A 20 kg rotary vane pump rides low in the stand of our coater, and needs something to stand on between the two bottom side rails.

Take the pump's centre as datum, x across, y to the rear, heights from the rails' upper faces. The rails run front to back with their centres at x ±305. They are 40 mm wide and 40 mm high, with a slot for M6 nuts along the middle of the top. A cross rail behind has its front face at y 95.

The pump stands on four rubber buffers with M6 studs pointing down, at (±130, ±58). A light upright frame that keeps cables off the pump is fixed in front: its back lies at y −85, and it has 5.5 mm holes at x ±160, 17 mm below the rails' tops.

Expect steady vibration, some oil and dry indoor air. Forty a year.

Two pairs of buffers each put 100 N on the tray, 175 mm in from the rail screws. A flat strip of 3 mm steel, 170 mm wide, would sag 100 × 175 × (3 × 610² − 4 × 175²) / (24 × 200,000 × 383) = 9.5 mm. So both long edges are folded down to make a channel 32 mm deep. That raises the second moment of area from 383 to about 46,000 mm⁴, and the sag falls below 0.1 mm.

The lips hang within the height of the rails and stop 2 mm short of them at each end. Only the flat web runs on, 152 mm wide, and lies on the rails, with four 6.6 mm holes over their slots. The front lip also gives the cable frame its upright face and two M5 threads. Four M6 threads in the web take the buffers.

Laser cutting and two folds need no special tooling. Galvanised sheet needs no paint afterwards.

The model, in OpenSCAD:

```openscad
// Pump tray.

$fn = 96;

PROFILE = 40;
POST_WIDE = 80;
FRAME_X = 325;
POST_X = FRAME_X - POST_WIDE / 2;
SIDE_RAIL_X = POST_X + PROFILE / 2;
TRAY_T = 3;
TRAY_WIDE = 170;
TRAY_LIP = 32;
CABLE_FRAME_X = 160;
CABLE_FRAME_BAR = 24;
CLEAR_6 = 6.6;
BOTH = [-1, 1];
eps = 0.01;

function grid(x, y) = [for (i = BOTH, j = BOTH) [i * x, j * y]];

module rounded(wide, high, r) {
    offset(r = r)
        square([wide - 2 * r, high - 2 * r], center = true);
}

module bore(d, z0, z1, points = [[0, 0]]) {
    for (p = points)
        translate([p[0], p[1], z0 - eps])
            cylinder(d = d, h = z1 - z0 + 2 * eps);
}

module pad(wide, high, z0, z1, r) {
    translate([0, 0, z0])
        linear_extrude(z1 - z0)
            rounded(wide, high, r);
}

TRAY_SCREWS = grid(SIDE_RAIL_X, 55);
VANE_PUMP_SCREWS = grid(130, 58);
TRAY_SPAN = SIDE_RAIL_X - PROFILE / 2 - 2;
TRAY_FRONT = [0, -TRAY_WIDE / 2, TRAY_T - TRAY_LIP + CABLE_FRAME_BAR / 2];
CABLE_FRAME_SCREWS = [for (s = BOTH) [s * CABLE_FRAME_X, 0]];

bend = 2 * TRAY_T;

module tray_profile() {
    translate([0, TRAY_T - TRAY_LIP])
        difference() {
            rounded(TRAY_WIDE, 2 * TRAY_LIP, bend);
            rounded(TRAY_WIDE - 2 * TRAY_T, 2 * (TRAY_LIP - TRAY_T), bend - TRAY_T);
            translate([-TRAY_WIDE / 2 - 1, -TRAY_LIP - 1])
                square([TRAY_WIDE + 2, TRAY_LIP + 1]);
        }
}

difference() {
    union() {
        rotate([90, 0, 90])
            linear_extrude(2 * TRAY_SPAN, center = true)
                tray_profile();
        pad(2 * SIDE_RAIL_X + 26, TRAY_WIDE - 2 * (bend + TRAY_T), 0, TRAY_T, r = 4);
    }
    bore(CLEAR_6, 0, TRAY_T, TRAY_SCREWS);
    bore(6, 0, TRAY_T, VANE_PUMP_SCREWS);
    translate(TRAY_FRONT)
        rotate([90, 0, 0])
            bore(5, -TRAY_T, 0, CABLE_FRAME_SCREWS);
}
```
